- Roofs the rear of a robot's hull and carries its arm.
- Datum: the arm's vertical axis, x across, y forward.
- Below: two side walls, outer faces at x = ±56, inner at ±48. M4 threads in their top edges at x = ±52, y = −72, −52, 52 and 70.
- A skin ends just behind y = −80; a hatch begins just ahead of y = 78.
- The arm's socket hangs through the deck: body 87.96 mm diameter, flange 114 mm resting on top, six screws M5 × 12 on a 105 mm circle, 5 mm of which is flange. One screw lies on the y axis at each end.
- Moment from the arm 87 N m in any direction, weight 180 N.
- 2 per year.

The arm's moment has to reach two walls 96 mm apart, past an 88 mm hole, so this is a thick plate and not a skin. I use 7.94 mm 6061-T6: the outline, 112 × 158 mm, is laser-cut, then the bore and holes are machined in one set-up so the socket sits true to its screws.

With the arm swung to the rear, the most loaded of the six screws pulls 4 × 87 / (6 × 0.105) = 552 N. It sits on the bridge ahead of the bore, 34 mm wide and spanning the walls: 552 × 96 / 4 = 13 N m. Less the thread, the section gives about 43 MPa.

The M5 holes are tapped right through. The screws enter 7 mm and stay inside the plate. Eight 4.5 mm holes take the wall screws; sideways, the moment pulls each of the four on one side with about 210 N.

The part in CadQuery (millimetres):

```python
"""Base deck."""

import cadquery as cq

BOTH = (1, -1)
WALL = 7.94
CLEAR = {3: 3.4, 4: 4.5, 5: 5.5, 6: 6.6, 8: 9.0}
HULL_X = 56
DECK_FROM = -250
DECK_TO = -92
DECK_SCREWS = (-242, -222, -118, -100)
SEAM_X = HULL_X - WALL / 2
BASE_Y = -170
BASE_PCD = 105

SOCKET_D = 88
DECK_POINTS = [(s * SEAM_X, y - BASE_Y) for s in BOTH for y in DECK_SCREWS]

deck = (
    cq.Workplane("XY", origin=(0, (DECK_FROM + DECK_TO) / 2 - BASE_Y, 0))
    .box(2 * HULL_X, DECK_TO - DECK_FROM, WALL, centered=(True, True, False))
    .faces(">Z")
    .workplane(origin=(0, 0, 0))
    .hole(SOCKET_D)
    .pushPoints(DECK_POINTS)
    .hole(CLEAR[4])
    # M5, threaded right through
    .polarArray(BASE_PCD / 2, 30, 360, 6)
    .hole(5)
)

result = deck
```
